The belt drive of a balancing machine is built on an upright steel plate, 30 mm thick, standing across a cast bed. This foot joins the plate to the bed at the rear.

- Datums: the plate's right face, and the centre line of the bed's rear T-slot, which runs square to it.
- In the slot lies a guide block with an M12 thread 34 mm from the plate. Its neck, 13.95 mm wide, rises 3 mm above the bed and must square the drive.
- The bed's rear edge is 39 mm behind the slot line.
- A steel skid hangs under the foot, flush with the bed's top, from 43 to 69 mm in front of the slot line. Its lug, which stops the pedestals, stands 20 mm above the bed, from 64 to 82 mm from the plate.
- A pedestal may come within 82 mm of the plate.
- The motor weighs 254 N, centred about 143 mm beyond the plate's left face: 36 N m of tipping moment. The belt pulls the drive up with about 400 N, 78 mm to the right of that face: 31 N m more the same way, 67 N m in all.
- Plate and foot must stand on one flat sole.

We need 120 a year.

The foot is a plain S235 slab, laser-cut to 62 x 110 mm from 18 mm stock and welded to the plate. S235 welds easily, and the sole and keyway are machined only afterwards, together with the plate's, because welding would pull a finished face out of flat. Machining the sole takes off 3 mm and leaves the foot 15 mm thick.

- **Width:** 110 mm covers the 108 mm from the front of the skid to the bed's rear edge.
- **Length:** 62 mm ends 2 mm short of the skid's lug and 20 mm short of the nearest pedestal.
- **Keyway:** 14 mm wide and 4 mm deep. The guide's neck fits with 0.05 mm play at the sides and 1 mm above, so it steers the drive but never lifts it.
- **Holes:** 13.5 mm for the M12 bolt, and two of 9 mm for the skid's M8 screws.
- **Strength:** suppose this foot alone takes the 67 N m. Leaving out the keyway strip and a skid hole, 87 mm of width remains: 67,000/(87 x 15²/6) = 21 N/mm². It hardly bends.

CAD program (build123d, mm):

```python
"""Rear drive foot, standing on z = 0.

x runs from the plate's right face; y = 0 is the foot's middle, 15 mm in front of the slot line.
SLOT_Y, TAB_Y and SKID_Y count from the bed's middle.
"""

import math
from build123d import *

RIGHT = (1, 0, 0)
BACK = (0, 1, 0)
UP = (0, 0, 1)
CUT = Mode.SUBTRACT
SLOT_Y = 205
SLOT_THROAT = 14
KEY_SEAT = 4
TAB_L, TAB_W, TAB_T, TAB_Y, TAB_BOLT = 62, 110, 15, 190, 34
SKID_Y = (136, 162)
SKID_SCREW_X = (16, 48)
BOLT_HOLE = 13.5  # ISO 273, for M12


def mid(ends):
    return (ends[0] + ends[1]) / 2


def span(ends):
    return ends[1] - ends[0]


def at(point, z=UP, x=None):
    """A place whose z axis points along z."""
    return Location(Plane(origin=point, z_dir=z, x_dir=x or (BACK if abs(z[0]) > 0.5 else RIGHT)))


def outline(points, plane):
    """A sketch through the points; a third number is that corner's radius."""
    with BuildSketch(plane) as sketch:
        Polygon(*[p[:2] for p in points], align=None)
        for radius in sorted({p[2] for p in points if len(p) > 2}):
            fillet([v for v in sketch.vertices() if any(p[2:] == (radius,) and math.dist(p[:2], (v.X, v.Y)) < 1e-4 for p in points)], radius)
    return sketch.sketch


def prism(points, plane, depth, mode=Mode.ADD):
    extrude(outline(points, plane), depth, dir=plane.z_dir, mode=mode)


def about(size, centre=0):
    return centre - size / 2, centre + size / 2


def block(x, y, z, mode=Mode.ADD):
    with Locations((mid(x), mid(y), mid(z))):
        Box(abs(span(x)), abs(span(y)), abs(span(z)), mode=mode)


def rounds(d, points, way, length, mode=Mode.ADD):
    with Locations(*[at(p, way) for p in points]):
        Cylinder(d / 2, length, align=(Align.CENTER, Align.CENTER, Align.MIN), mode=mode)


def holes(d, points, way, depth):
    rounds(d, points, way, depth, CUT)


def drive_tab(side):
    keyway = side * (SLOT_Y - TAB_Y)
    prism([(0, -TAB_W / 2), (TAB_L, -TAB_W / 2, 4), (TAB_L, TAB_W / 2, 4), (0, TAB_W / 2)], Plane.XY, TAB_T)
    holes(BOLT_HOLE, [(TAB_BOLT, keyway, 0)], UP, TAB_T)
    block((0, TAB_L), about(SLOT_THROAT, keyway), (0, KEY_SEAT), CUT)


def skid_holes():
    return [(x, mid(SKID_Y) - TAB_Y, 0) for x in SKID_SCREW_X]


with BuildPart() as foot:
    drive_tab(1)
    holes(9, skid_holes(), UP, TAB_T)

result = foot.part
```
